We're welding up a parts bin from four walls, and two of them carry it. Please design the one on the operator's side. The full bin weighs up to 12 kg, centred at x = -40.

Origin: rear edge of the machine's column, on its centreline, at bench height; x forward.

- The column plate's inner face is at y = -130, with M4 threads at x = 12 and 36, height 251. Allow 1 to 2 mm there for shims.
- End walls: inner faces at x = -128.5 and 48.5 near the rim, and at -105.5 and 36.5 below height 187.
- A rear cover reaches back to x = -12 and down to 277. A shelf from x = 0 forward has its underside at 265.
- The bin's mouth hangs in a vibrating trough whose inner side is at y = -58.5 and whose top is at 178. The trough's sloping floor rises to 165 at the rear.

Parts must slide down without help. One per machine, 100 a year.

The wall carries half the bin, about 59 N, 64 mm behind the middle of its two screws. That puts 59 x 64 / 24 + 59 / 2 = 187 N on one of them. An M4 clamped with 2 kN holds about 300 N by friction, so two screws are enough. The wall is 1.5 mm stainless 304, laser-cut and folded. The holes are 5 mm, because a welded bin needs room to be set.

The outer face is at y = -128.5, which leaves 1.5 mm for a shim. From height 238 to 187 the wall runs in by 73.5 mm, a slope of 35 degrees. Parts slide on it as long as friction stays below 0.69.

The neck's outer face is at y = -55, 3.5 mm from the trough, and ends at height 169.

The upper edge is at 276 behind, where parts are tipped in. It steps down to 263 at x = -14, so it clears the cover and passes 2 mm under the shelf.

The model, in FreeCAD:

```python
"""Bin near side."""

import math
import FreeCAD as App
import Part
from FreeCAD import Vector

SET_HOLE = 5  # for M4, where a welded or sawn piece is set at assembly
WIDTH = 300
SIDE_T = 20
OUTER = WIDTH / 2
INNER = OUTER - SIDE_T
SHEET_T, SEAM = 1.5, 0.1
BIN_X, BIN_TOP, BIN_KNEE, BIN_STEP = (-130, 50), 276, 238, (-14, 263)
NECK_X, NECK_Y, NECK_TOP, NECK_FOOT = (-107, 38), 55, 187, 169
BIN_SCREWS = [(12, 251), (36, 251)]
SHIM_T = 1.5
BIN_Y = INNER - SHIM_T
X_DIR = Vector(1, 0, 0)


def drawn(points):
    return Part.Face(Part.makePolygon(points + points[:1]))


def flange(plane, outline, t):
    """A flat of sheet metal on the plane's upper side."""
    flat = drawn([Vector(x, y, 0) for x, y in outline]).extrude(Vector(0, 0, t))
    return flat.transformed(plane.toMatrix())


def bend(plane, y, span, angle, radius, t):
    """Bends the sheet on the plane at y, up if the angle is positive; gives the bend and the plane of the next flange."""
    centre = Vector(0, y, radius + t if angle > 0 else -radius)
    edge = drawn([Vector(span[0], y, 0), Vector(span[1], y, 0), Vector(span[1], y, t), Vector(span[0], y, t)])
    curve = edge.revolve(centre, X_DIR * math.copysign(1, angle), abs(angle))
    turn = App.Placement(Vector(0, 0, 0), App.Rotation(X_DIR, angle), centre)
    start = App.Placement(Vector(0, y, 0), App.Rotation())
    return curve.transformed(plane.toMatrix()), plane * turn * start


def rectangle(x, y):
    return [(x[0], y[0]), (x[1], y[0]), (x[1], y[1]), (x[0], y[1])]


t = SHEET_T
rim, neck = BIN_Y - t, NECK_Y - t
rim_span = (BIN_X[0] + t, BIN_X[1] - t)
neck_span = (NECK_X[0] + t, NECK_X[1] - t)
run, drop = rim - neck, BIN_KNEE - NECK_TOP
angle, slope = math.degrees(math.atan2(run, drop)), math.hypot(run, drop)
inside, outside = t * math.tan(math.radians(angle / 2)), 2 * t * math.tan(math.radians(angle / 2))


def edge(s):
    """The ends of the sheet at s down the slope."""
    return [a + (b - a) * s / slope + k * SEAM for a, b, k in zip(rim_span, neck_span, (1, -1))]


band, upper, lower, foot = edge(0), edge(inside), edge(slope - outside), edge(slope)
knee = BIN_TOP - BIN_KNEE - inside
length = slope - inside - outside

# x along the wall, y down, z into the bin
plane = App.Placement(Vector(0, -BIN_Y, BIN_TOP), App.Rotation(X_DIR, -90))
step = BIN_TOP - BIN_STEP[1]
rim_edge = [(band[1], step), (BIN_STEP[0], step), (BIN_STEP[0], 0), (band[0], 0)]
rim_flange = flange(plane, [(band[0], knee - 3), (upper[0], knee), (upper[1], knee), (band[1], knee - 3)] + rim_edge, t)
upper_bend, plane = bend(plane, knee, upper, angle, t, t)
slope_flange = flange(plane, [(upper[0], 0), (upper[1], 0), (lower[1], length), (lower[0], length)], t)
lower_bend, plane = bend(plane, length, foot, -angle, t, t)
neck_flange = flange(plane, rectangle(foot, (0, NECK_TOP - NECK_FOOT - outside)), t)
part = rim_flange.multiFuse([upper_bend, slope_flange, lower_bend, neck_flange]).removeSplitter()

for x, z in BIN_SCREWS:
    part = part.cut(Part.makeCylinder(SET_HOLE / 2, SHEET_T + 2, Vector(x, -BIN_Y - 1, z), Vector(0, 1, 0)))

result = part
Part.show(result)
```
